Under each arm of a racing quadcopter, a 28 x 14 x 6 mm speed controller needs a cover against grass and knocks. Take the rotor axis as origin, x toward the body and z = 0 at the arm's flat underside. The arm is 12 mm wide at x = 12, 24 at x = 66 and 23 at the root. M3 x 10 screws come down through its 3 mm thickness at (34.5, ±5.5). The motor leads come down through a slot in the arm at x = 50 and lie in a 2.2 mm deep channel in its underside, above the controller. Aluminium hexagon standoffs, 5.5 across flats, run from the arm to a floor plate at z = -17, at x = 78.5 and 88.5, y = ±6.5. The cover must hold them against turning but take none of their clamping load. Supply wires need 25 mm² between them, toward the body. It should be bright, and free of glass and carbon fibre; 400 are used a year.

I print it in orange ABS with the open rim on the bed and the pillars upright. Only the pocket's floor needs support, and that pulls out of the open side.

Walls are 1.2 mm. The belly deepens from 6 mm at the tip to 10.4 mm at the root. Between the screw bosses and the pillars the pocket is 36 mm long, at least 15 mm wide and 6.1 mm deep, so the controller drops in.

Each standoff sits in a 10 mm pillar with a 5.7 mm hexagon pocket. Ribs on three flats squeeze it by 0.05 mm each, which holds it while its screws are driven. The pillars are 16.8 mm long in a 17 mm space, so the screws clamp metal only.

A 5 mm way between the pillars meets the pocket at 8.8 mm depth, giving 44 mm² for wires. The bosses have 2.5 mm pilot holes in which the screws form their own thread.

The part in CadQuery (millimetres):

```python
"""Arm cover."""

import cadquery as cq
import math

PILOT_HOLE = 2.5
LEAD_IN = 0.3
PRINT_LEAD_IN = 0.5
STANDOFF_AF, STANDOFF_POCKET = 5.5, 5.7  # one inside each pillar
CRUSH, CRUSH_RIB_R = 0.1, 0.6  # what a printed press fit gives, and the half-round ribs that give it
BAY_H = 20
ARM_T = 3
NECK = (12, 6)
HIP = (66, 12)
HIP_R = 40
COVER_SCREW_X, COVER_SCREW_Y = 34.5, 5.5
ROOT_XS, ROOT_Y, PILLAR_R = (78.5, 88.5), 6.5, 5
ROOT_HALF = ROOT_Y + PILLAR_R
COVER_TIP, TIP_DEPTH, ROOT_DEPTH, COVER_NOSE_R, COVER_EDGE_R = 18.5, 6, 10.4, 5, 1.5
PRINT_SHORT = 0.2  # the pillars are a layer short, so the root screws clamp through no plastic
PILLAR_H = BAY_H - ARM_T - PRINT_SHORT
WEB_HALF, PILLAR_BLEND = 9.5, 2.5
COVER_WALL, BOSS_R = 1.2, 3  # room for a 28 x 14 x 6 speed controller
WIRE_WAY = 5


def flank(x):
    """Half the arm's width between neck and hip."""
    return NECK[1] + (x - NECK[0]) * (HIP[1] - NECK[1]) / (HIP[0] - NECK[0])


def beam(start, end, inset=0):
    """The arm's tapered outline from start to end."""
    half = [(start, flank(start)), HIP, (ROOT_XS[0], ROOT_HALF), *([(end, ROOT_HALF)] if end > ROOT_XS[0] else [])]
    return [(x, inset - y) for x, y in half] + [(x, y - inset) for x, y in reversed(half)]


ARM_ROOT_HOLES = [(x, side * ROOT_Y) for x in ROOT_XS for side in (1, -1)]
COVER_HOLES = [(COVER_SCREW_X, side * COVER_SCREW_Y) for side in (1, -1)]


def belly(inset=0):
    """The cover from the side: a wedge with a round nose."""
    return (
        cq.Workplane("XZ", origin=(0, 2 * ROOT_HALF, 0))
        .polyline([
            (COVER_TIP + inset, 0),
            (COVER_TIP + inset, inset - TIP_DEPTH),
            (ROOT_XS[0], inset - ROOT_DEPTH),
            (ROOT_XS[0], 0),
        ])
        .close()
        .extrude(4 * ROOT_HALF)
        .edges(cq.selectors.NearestToPointSelector((COVER_TIP, 0, -TIP_DEPTH)))
        .fillet(COVER_NOSE_R - inset)
    )


def standoff_pocket():
    """A hexagon with a crush rib on every other flat, and a lead-in at the pillar's foot."""
    ribs = (
        cq.Workplane("XY")
        .polarArray((STANDOFF_AF - CRUSH) / 2 + CRUSH_RIB_R, 90, 360, 3)
        .circle(CRUSH_RIB_R)
        .extrude(-PILLAR_H)
    )
    lead_in = (
        cq.Workplane("XY", origin=(0, 0, -PILLAR_H))
        .polygon(6, (STANDOFF_POCKET + 2 * PRINT_LEAD_IN) / math.cos(math.pi / 6))
        .extrude(2 * PRINT_LEAD_IN, taper=45)
    )
    return (
        cq.Workplane("XY")
        .polygon(6, STANDOFF_POCKET / math.cos(math.pi / 6))
        .extrude(-PILLAR_H)
        .cut(ribs)
        .union(lead_in)
    )


def pillar_blend():
    """The hollow sweep from the cover's belly into an outer pillar."""
    top, rim = COVER_WALL - ROOT_DEPTH, PILLAR_R + PILLAR_BLEND
    belly_z = -TIP_DEPTH - (ROOT_DEPTH - TIP_DEPTH) * (ROOT_XS[0] - rim - COVER_TIP) / (ROOT_XS[0] - COVER_TIP)
    foot, diagonal = belly_z - PILLAR_BLEND, PILLAR_BLEND * math.sqrt(0.5)
    half = cq.Workplane("XY", origin=(-rim, 0, -PILLAR_H)).box(
        rim, 2 * (PILLAR_R - COVER_EDGE_R), PILLAR_H, centered=(False, True, False)
    )
    return (
        cq.Workplane("XZ")
        .moveTo(0, top)
        .lineTo(0, foot)
        .lineTo(PILLAR_R, foot)
        .threePointArc((rim - diagonal, foot + diagonal), (rim, belly_z))
        .lineTo(rim, top)
        .close()
        .revolve(360, (0, 0), (0, 1))
        .intersect(half)
    )


# for the speed controller
pocket = (
    cq.Workplane("XY")
    .polyline(beam(COVER_TIP + COVER_WALL, ROOT_XS[0], COVER_WALL))
    .close()
    .extrude(-PILLAR_H)
    .cut(cq.Workplane("XY").moveTo(ROOT_XS[0], 0).rect(2 * PILLAR_R, 2 * ROOT_HALF).extrude(-PILLAR_H))
    .cut(
        cq.Workplane("XY")
        .pushPoints([(COVER_SCREW_X, COVER_SCREW_Y + BOSS_R), (COVER_SCREW_X, -COVER_SCREW_Y - BOSS_R)])
        .slot2D(4 * BOSS_R, 2 * BOSS_R, 90)
        .extrude(-PILLAR_H)
    )
    .union(cq.Workplane("XY").moveTo(ROOT_XS[0], 0).rect(4 * PILLAR_R, WIRE_WAY).extrude(-PILLAR_H))
    .intersect(belly(COVER_WALL))
)

cover = (
    cq.Workplane("XY")
    .polyline(beam(COVER_TIP, ROOT_XS[0]))
    .close()
    .extrude(-PILLAR_H)
    .edges(">Y or <Y")
    .fillet(HIP_R)
    .intersect(belly())
)
# the long edges of the underside
cover = cover.edges("not(|Y or |Z)").filter(lambda e: e.Center().z < -1).fillet(COVER_EDGE_R)

# four pillars, webbed in pairs, hold the standoffs against turning
pillars = (
    cq.Workplane("XY")
    .moveTo(sum(ROOT_XS) / 2, 0)
    .rect(ROOT_XS[1] - ROOT_XS[0], 2 * WEB_HALF)
    .extrude(-PILLAR_H)
    .union(cq.Workplane("XY").moveTo(ROOT_XS[0], 0).rect(2 * COVER_WALL, 2 * ROOT_Y).extrude(-PILLAR_H))
)
for x, y in ARM_ROOT_HOLES:
    pillars = pillars.union(cq.Workplane("XY").moveTo(x, y).circle(PILLAR_R).extrude(-PILLAR_H))
cover = cover.union(pillars)
for x, y in ARM_ROOT_HOLES[:2]:
    cover = cover.union(pillar_blend().translate((x, y, 0)))
cover = cover.cut(pocket)

# supply and signal wires enter the bay here
cover = cover.cut(
    cq.Workplane("XY", origin=(ROOT_XS[0], 0, -PILLAR_H)).box(
        4 * PILLAR_R, WIRE_WAY, PILLAR_H, centered=(False, True, False)
    )
)
for x, y in ARM_ROOT_HOLES:
    cover = cover.cut(standoff_pocket().translate((x, y, 0)))

# the screws form their own thread
cover = (
    cover.copyWorkplane(cq.Workplane("XY"))
    .pushPoints(COVER_HOLES)
    .cskHole(PILOT_HOLE, PILOT_HOLE + 2 * LEAD_IN, 90)
)

result = cover
```
